The holder for the full-size screwdriver bit folds into a pocket tool's handle. Datum: its 4.4 mm pivot pin, x along the open tool. Other tools leave it 5.2 mm of the channel's width of 8 mm.

The bit is double-ended, 27.5 mm long and 3 mm thick, with its middle at (22.25, -1). It is 6.35 mm wide to 5.6 mm either side of the middle, then narrows to 4.76 mm at 7.1 mm. A notch in its -y edge, 0.5 mm deep, reaches 4.9 mm either side of the middle. It must pull out by hand.

A strip spring, 0.6 x 3 mm, catches it. The spring's curled eye, 3 mm across, sits at (3.5, -4.8); from there it runs along the holder's -y edge, and its leg turns in to the bit at x 18.4.

A sprung bar at x -1 to 1, its end at y -4.4 and its rear flank leaning 8°, locks the holder open and holds it stowed at 180°. The bar may be pushed out to 5.8 mm. Stowed, the holder lies on the round boss of the bar's lever, 1.7 mm in radius, which is then at (11.5, 5.2).

Loads: 2 N·m of torque, and 50 N sideways at the bit's tip. Sweat; 500,000 a year.

The bit is driven by its flats, so the socket copies its rear half with 0.1 mm of room: 6.55 mm wide at the mouth, then stepping in, and 3.2 mm high. That leaves 0.95 mm above and below. In the mouth the bit's notch leaves it 5.85 mm wide, so at 2 N·m its edges press on these walls with 2000 / 5.85 = 342 N. At +y that is right beside the solid side, where the walls are best supported. At -y the edge stands 0.6 mm off the side, and the way for the spring's leg cuts 2.2 mm out of that side and of the wall below. The 2.3 mm of wall left toward the mouth bends under 342 x 0.6 = 205 N·mm; with a section modulus of 2.3 x 0.95² / 6 = 0.346 mm³ that is 590 MPa, about half the steel's yield strength.

Such a stepped socket suits metal injection moulding with a slide. The steel is 420 stainless at 48 HRC. The faces are ground to 5.1 mm afterwards, which leaves the holder 0.1 mm of side play in the channel, so that it turns freely. The socket runs back into a through window.

The spring's keyhole is 2.9 mm across, 0.1 mm tight on the eye, and open on one face, so the spring drops in from the side. The base has a 5.45 mm radius, a notch with the bar's 8° flank, and a flat turned 2° to pull the holder shut.

CAD program (CadQuery, mm):

```python
"""Large holder."""

from math import radians, tan
import cadquery as cq

BORE = 4.5
BAR_W, BAR_DOWN, BAR_TAPER = 2, 4.4, 8  # one flank of the bar tapers; it wedges in a tool's notch BAR_DOWN from the pivot pin
NOTCH_FLOOR = 4.2
BASE_R, BASE_FLAT, FLAT_LEAD = 5.45, 4.3, 2  # base of the short tools; the bar lies on a flat that is turned so as to pull the tool shut
SHOULDER = (BAR_W / 2, -7.1, 0.5)
LARGE_T = 5.1
LARGE_HOLDER = [SHOULDER, (5, -7.3, 0.3), (5, -5.5), (21.5, -6.1, 1.2), (21.5, 4.5, 1.2), (14.6, 4.5, 1), (13.4, 3.5, 1), (9.6, 3.5, 2), (6, BASE_FLAT)]
LARGE_WINDOW = [(6, -4.7, 1), (9.6, -4.7, 2), (9.6, 1.7, 1), (6, 1.7, 1)]
BIT_AF = 6.35
BIT_T = 3
BIT_L = 27.5
BIT_AT = (22.25, -1)
BIT_PLAY = 0.1
BIT_SHANK, BIT_NECK, BIT_BLADE = 5.6, 7.1, 4.76  # half lengths from the middle; the flat tip is 3/16 inch
CATCH_T, CATCH_AT, CATCH_SLOPE, CATCH_L = 0.6, (3.4, -6), -4, 14.85
CATCH_R = 0.9
CATCH_TIGHT = 0.1


def plate(corners, thickness):
    """A plate from a list of corners, half its thickness to each side of z = 0."""
    part = (
        cq.Workplane("XY")
        .workplane(offset=-thickness / 2)
        .polyline([corner[:2] for corner in corners])
        .close()
        .extrude(thickness)
    )
    for x, y, *radius in corners:
        if radius:
            part = part.edges(cq.selectors.NearestToPointSelector((x, y, 0))).fillet(radius[0])
    return part


def notch(thickness):
    """The notch that takes the lever's bar, about the pivot pin."""
    side, knee = BAR_W / 2, BAR_DOWN + 1
    return plate([(side, -NOTCH_FLOOR), ((knee - NOTCH_FLOOR) * tan(radians(BAR_TAPER)) - side, -NOTCH_FLOOR), (-side, -knee), (-side, -9), (side, -9)], thickness)


def tool(corners, thickness):
    """The outline on a round base, with a notch that locks it open and a flat that holds it stowed."""
    flat = (
        cq.Workplane("XY")
        .box(3 * BASE_R, BASE_R, thickness, centered=(True, False, True))
        .translate((0, BASE_FLAT, 0))
        .rotate((0, 0, 0), (0, 0, 1), -FLAT_LEAD)
    )
    return (
        cq.Workplane("XY")
        .circle(BASE_R)
        .extrude(thickness / 2, both=True)
        .cut(notch(thickness))
        .union(plate([(BAR_W / 2, BASE_FLAT), *corners], thickness))
        .cut(flat)
        .cut(cq.Workplane("XY").circle(BORE / 2).extrude(thickness / 2, both=True))
    )


def large_socket():
    side, neck = BIT_AF / 2 + BIT_PLAY, BIT_BLADE / 2 + 0.2
    corners = [(0, side), (-BIT_SHANK, side), (-BIT_NECK, neck), (-BIT_L / 2, neck)]
    return plate(corners + [(x, -y) for x, y in corners[::-1]], BIT_T + 2 * BIT_PLAY).translate((*BIT_AT, 0))


thickness = LARGE_T

# keyhole for the spring's eye and way for its leg
catch = (
    cq.Workplane("XY")
    .transformed(offset=(*CATCH_AT, BIT_T / 2 + BIT_PLAY), rotate=(0, 0, CATCH_SLOPE))
    .moveTo(0, CATCH_R + CATCH_T / 2)
    .circle(CATCH_R + CATCH_T - CATCH_TIGHT / 2)
    .extrude(-LARGE_T)
    .moveTo(0, (CATCH_TIGHT - CATCH_T) / 2)
    .rect(2, 0.9, centered=False)
    .extrude(-LARGE_T)
    .moveTo(CATCH_L - 0.3, 1.8)
    .rect(2.2, 3)
    .extrude(-LARGE_T)
)

result = (
    tool(LARGE_HOLDER, thickness)
    .cut(plate(LARGE_WINDOW, thickness))
    .cut(large_socket())
    .cut(catch)
)
```
